Inside the top of an oil tank, a ledge runs round the walls and carries the lid on a rubber gasket. You have the two short sides; two long ledges, 178 mm apart, are already in place along the other walls.

Zero is the end wall's inner face and the tank's top edge. The ledge's top must lie 10 mm down, flush with the long ones. The gasket starts 0.5 mm from the wall, so it covers the joint between wall and ledge. One M8 x 20 bolt, 12 mm from the wall and midway along, comes down through 11.6 mm of washer, lid and gasket. A vertical air tube stands 32 mm from the wall.

The pump is lifted by its lid. Let one bolt take the full 137 kg, 1,340 N. Oil mist and wet exhaust gas fill the space below. 1,200 pieces a year.

A gasket seals only on a flat, unbroken seat, and that decides the one special feature here: a 3 mm bevel along the top edge at the wall. The seal weld lies in it and can be dressed flush. A fillet weld standing proud would hold the gasket up, since the gasket covers that very corner.

Both top end edges have the same 3 mm bevel. The gasket crosses the joints with the long ledges too, and a weld on square edges would be mostly ground away in dressing. In the bevels, weld 3 mm deep is left once the top is flush.

The rest is a piece of 25 x 10 mm flat bar in S235, sawn to 178 mm to fit between the long ledges. Epoxy paint, put on after welding, keeps the wet gas from rusting it. Its width gives the gasket a broad seat and stays 7 mm clear of the air tube.

The M8 thread goes through all 10 mm. The bolt fills 20 - 11.6 = 8.4 mm of it, just over one diameter. The hole opens into the oil mist, so the bolt goes in with thread sealant.

In the lift, the bolt pulls 12 mm from the wall, and the joint there opens from below. The 7 mm under the bevel only touches the wall, so the seal weld would hold alone. Counting only 25 mm of its length, and its 3 mm depth, the stress is 1,340 x 12 / (25 x 3² / 6) = 429 MPa, far over the steel's yield of 235 MPa.

So a 4 mm fillet weld must also run along the wall under the ledge. The two welds then work as a pair, at least 8.5 mm apart. The lower one takes 1,340 x 12 / 8.5 = 1,890 N, and 3,230 N with the lift itself added. On 25 mm of its 2.8 mm throat that is 46 MPa, a fifth of the yield.

CAD program (OpenSCAD, mm):

```openscad
// Short ledge. Zero is the middle of its underside; the wall's face is at x = 12.5 and the tank's top edge at z = 20.

$fn = 96;

TANK_L = 270;
TANK_W = 240;
WALL = 6;
DRIVE_WALL = 10;
INSIDE_L = TANK_L - WALL - DRIVE_WALL;
INSIDE_W = TANK_W - 2 * WALL;
LEDGE_W = 25;
LEDGE_T = 10;
LEDGE_BEVEL = 3;
LID_BOLT_X = 115;
eps = 0.01;

SHORT_LEDGE_HOLES = [[LID_BOLT_X - (INSIDE_L - LEDGE_W) / 2, 0]];

// Through holes, from underneath to the face at height t.
module drill(places, d, t) {
    for (p = places)
        translate([p[0], p[1], -eps])
            cylinder(d = d, h = t + 2 * eps);
}

module ledge() {
    difference() {
        rotate([90, 0, 0])
            linear_extrude(INSIDE_W - 2 * LEDGE_W, center = true)
                polygon([
                    [-LEDGE_W / 2, 0],
                    [LEDGE_W / 2, 0],
                    [LEDGE_W / 2, LEDGE_T - LEDGE_BEVEL],
                    [LEDGE_W / 2 - LEDGE_BEVEL, LEDGE_T],
                    [-LEDGE_W / 2, LEDGE_T]
                ]);
        drill(SHORT_LEDGE_HOLES, 8, LEDGE_T);
        // Bevels at both ends, for the welds to the long ledges.
        for (side = [-1, 1])
            translate([0, side * (INSIDE_W / 2 - LEDGE_W), LEDGE_T])
                rotate([45, 0, 0])
                    cube([LEDGE_W + 2 * eps, LEDGE_BEVEL * sqrt(2), LEDGE_BEVEL * sqrt(2)], center = true);
    }
}

ledge();
```
